The stand for our wind tunnel model arrives in the hall as welded steel units and is bolted together there. This part is the fixed half of the lighter joints. It sits on a unit's rectangular tube, with walls of 4 to 8 mm, or on a 5 mm deck.

The other half is a 12 mm flange, 200 by 170 mm, with clearance holes for two M16 screws on its long centreline, 72 mm either side of the middle. Screws can be turned only from the flange's side; behind the pad the tube is closed. The worst joint, from which the front deck hangs, carries about 20 kN along its face. The stand is indoors and painted, and may be taken apart between test campaigns. One stand a year needs 32.

No nut can be held inside a closed tube, and a wall of 4 to 8 mm is too thin for an M16 thread. The pad brings the thread with it. It is 20 mm thick, so an M16 × 30 screw through the 12 mm flange has 18 mm in the thread, just over one diameter.

Its outline matches the flange at 200 by 170 mm, with 10 mm corner radii, so the faces bear fully and the edge gives a long weld. Two screws tightened to about 80 kN hold 2 × 80 × 0.15 = 24 kN by friction, against 20 kN.

The plate is S355, laser cut. The two holes, 144 mm apart, are tapped right through before the pad is welded on. Afterwards the wall behind would stop the tap 2 mm past the screw's end, too soon to finish the last threads, and the screw would bind before it clamps. The flange's 17.5 mm holes leave 0.75 mm round each screw, enough for the few tenths by which welding may pull the pitch.

The part in CadQuery (millimetres):

```python
"""Small pad."""

import cadquery as cq

SIDES = (1, -1)
PAD_T = 20
JOINT_PLATES = {"Small": ((200, 170), [(72 * s, 0) for s in SIDES]), "Large": ((300, 190), [(122 * a, 70 * b) for a in SIDES for b in SIDES])}

size = "Small"
thickness = PAD_T
hole = 16

sides, screws = JOINT_PLATES[size]

plate = cq.Workplane("XY").rect(*sides).extrude(thickness).edges("|Z").fillet(10)
holes = cq.Workplane("XY").pushPoints(screws).circle(hole / 2).extrude(thickness)

result = plate.cut(holes)
```
